Every cased transformer core leaves us with its own size and magnetic test result on it, for the person who winds it. Please design the carrier for that text.

It goes on the outer wall of a round plastic case. The wall is a cone of 1 degree, with a radius of 62.63 mm at the middle of the free band. That band is 17.5 mm high, between a glued seam below and a rounded edge above; stay off both. Its lowest 2 mm lean the other way by 1 degree.

The text is different on each unit and is known only after the last test. Later, 200 turns of enamelled wire are wound tightly over the wall, so nothing may stand up more than 0.3 mm under them. The unit then works between -40 and 130 C. Quantity: 20,000 a year.

Text that changes with every unit rules out moulding it into the case, so it is printed on a self-adhesive strip once the test is done.

Polyester film bears the temperature range. At 0.2 mm thick it bends easily round the wall and makes only a small step under the wire.

The strip is 15 mm high, which leaves 2.5 mm of the band to share between seam and rounded edge. It is 110 mm long and covers about 101 degrees of the wall.

It can be cut straight although the wall is a cone. At 1 degree, a strip this long strays from level by only 110² / (8 x 3590) = 0.4 mm at its ends, so a curved outline is not needed. A steel-rule die cuts it from flat film, with corners of 0.5 mm radius that are less ready to lift than sharp ones.

The part in CadQuery (millimetres):

```python
"""Label. Self-adhesive strip, curved to the outer wall. The origin is the middle of its back."""

from math import degrees, radians, tan
import cadquery as cq

CASE_OD = 125.5
OUTER_SEAM_Z = 5.5
SEAM_GAP = 0.5  # height of the glued seam below the free band
DRAFT = 1
LAP = 2
LABEL_L, LABEL_H, LABEL_Z = 110, 15, 15
LABEL_T, LABEL_CORNER_R = 0.2, 0.5
SLOPE = tan(radians(DRAFT))
OUTER_R = CASE_OD / 2
LONG_LIP = LAP + SEAM_GAP
LABEL_R = OUTER_R - (LABEL_Z - OUTER_SEAM_Z - LONG_LIP) * SLOPE

wrap = degrees(LABEL_L / LABEL_R)
label = (
    cq.Workplane("YZ")
    .moveTo(-LABEL_T / 2, 0)
    .rect(LABEL_T, LABEL_H)
    .revolve(wrap, (LABEL_R, 0, 0), (LABEL_R, 1, 0))
    .rotate((0, LABEL_R, 0), (0, LABEL_R, 1), -wrap / 2)
    .edges("%LINE and #Z")
    .fillet(LABEL_CORNER_R)
)

result = label
```
